When the air fails, a spring pushes a 10 mm steel pin under a raised robot arm, and this part on the arm is what comes to rest on the pin. The arm's flat back is 32 mm wide and has two M4 threads, 13 mm apart in height; from their midpoint the pin's axis lies 18.5 mm below, square to that face. The pin's tip stops 4 mm from the face when out and 14 mm from it when drawn back, and the arm must then pass it freely. A guide rail begins on the same face 13.5 mm above the midpoint. With its cylinder wrongly driving down at 8 bar, the arm presses with 750 N. The yearly need is 600.

Steel meets steel here on a narrow line, so I mill the part from C45; aluminium would dent under 750 N on a round pin.

It stands 12 mm off the arm. The extended pin then reaches 8 mm under it, and the drawn-back pin clears it by 2 mm. At 26 mm high it ends 0.5 mm below the rail. Its lower face is 13 mm under the midpoint, which leaves 0.5 mm over the pin, so the spring can push the pin in without rubbing and the arm drops no further than that.

Two M4 screws tightened to 3 kN each hold 2 × 3,000 × 0.15 = 900 N by friction, above the 750. Their heads sit in counterbores 4.5 mm deep, so nothing stands out toward the pin. A width of 15 mm covers the 10 mm pin. The plain block needs two set-ups and is blackened.

CAD program (build123d, mm):

```python
"""Lock catch."""

from build123d import *

LEFT = (-1, 0, 0)
CLEAR = {3: 3.4, 4: 4.5, 5: 5.5, 6: 6.6, 8: 9, 10: 11}
SINK = {4: 8, 5: 9.5, 6: 11, 8: 14}  # counterbores for ISO 4762 heads
CATCH = (12, 15, 26)
CATCH_SCREWS = (-6.5, 6.5)


def block(x0, x1, y0, y1, z0, z1, mode=Mode.ADD):
    with Locations(((x0 + x1) / 2, (y0 + y1) / 2, (z0 + z1) / 2)):
        Box(abs(x1 - x0), abs(y1 - y0), abs(z1 - z0), mode=mode)


def drill(face, points, d, depth):
    """Holes that start at the points, in a face that looks that way."""
    with Locations(*[Plane(p, z_dir=face) for p in points]):
        Cylinder(d / 2, depth, align=(Align.CENTER, Align.CENTER, Align.MAX), mode=Mode.SUBTRACT)


def counterbore(face, points, screw, sunk, depth):
    drill(face, points, CLEAR[screw], depth)
    drill(face, points, SINK[screw], sunk)


deep, width, height = CATCH
with BuildPart() as catch:
    block(-deep, 0, -width / 2, width / 2, -height / 2, height / 2)
    counterbore(LEFT, [(-deep, 0, z) for z in CATCH_SCREWS], 4, 4.5, deep)

result = catch.part
```
